Background: two parallel tubes on a trombone receive the legs of a tuning slide. The legs have only 0.04 mm of play, so the tubes must be held parallel for good. Two braces, 73 mm apart, do this.

Requirements for the brace:
- It spans two tubes of 16 mm diameter, with axes 92 mm apart.
- On each tube lies a formed foot, 0.6 mm thick and 12 mm wide, whose outer face has a radius of 8.63 mm about the tube's axis. The brace is joined to both feet.
- It should add as little mass as it can, since the left hand carries the instrument.
- It is in plain sight and is touched by damp hands.
- 3,000 a year.

Stiffness for little mass points to a tube. At 8 mm outside and 6.5 mm bore it keeps 56% of the bending stiffness of a solid 8 mm rod, at 34% of its mass. The 8 mm also sits well inside the 12 mm foot and leaves room for a neat fillet of solder.

Each end is hollowed across to a radius of 8.66 mm about its tube's axis. That leaves 0.03 mm for the joint all round the rim. A square-cut end would touch the curved foot along its crest only. Between the two hollows the brace measures 74.7 mm at its shortest.

Nickel silver tube, sawn and then milled at both ends, needs no tooling of its own and resists sweat. Both hollows are cut square to the brace and in line with each other, since they set the tubes parallel.

The two feet shut the brace's bore, and at the 700 °C or so of silver brazing the air inside needs 3.3 times its room. Without a vent it would blow through the molten solder of the second joint, leave pinholes and perhaps spit at the brazier. So the brace has a 1.5 mm hole through one wall at mid-length, drilled before the feet are joined. It faces the main tuning slide, where it is less seen.

CAD program (FreeCAD, mm):

```python
"""F brace."""

import FreeCAD as App
import Part
from FreeCAD import Vector

SEAM = 0.03
F_SPAN = 92
F_SLEEVE = 16
F_BRACE_D = 8
FLANGE_T = 0.6
VENT_D = 1.5  # lets hot air out while the second foot is brazed on


def tube(d, bore, length):
    return Part.makeCylinder(d / 2, length).cut(Part.makeCylinder(bore / 2, length))


def coped(blank, *seats):
    """Hollows the ends of a post to sit on tubes that lie along x: (radius, z of the tube's axis, lean)."""
    for radius, z, lean in seats:
        host = Part.makeCylinder(radius, 40, Vector(-20, 0, 0), Vector(1, 0, 0))
        # Turn the cylinder's seam edge to the side, clear of the post
        host = host.rotated(Vector(0, 0, 0), Vector(1, 0, 0), 90)
        host = host.rotated(Vector(0, 0, 0), Vector(0, 1, 0), lean)
        blank = blank.cut(host.translated(Vector(0, 0, z)))
    return blank


seat = F_SLEEVE / 2 + FLANGE_T + 2 * SEAM

brace = coped(tube(F_BRACE_D, F_BRACE_D - 1.5, F_SPAN), (seat, 0, 0), (seat, F_SPAN, 0))

# Through the wall at -y only, which faces the main tuning slide
vent = Part.makeCylinder(VENT_D / 2, F_BRACE_D, Vector(0, 0, F_SPAN / 2), Vector(0, -1, 0))

result = brace.cut(vent)
Part.show(result)
```
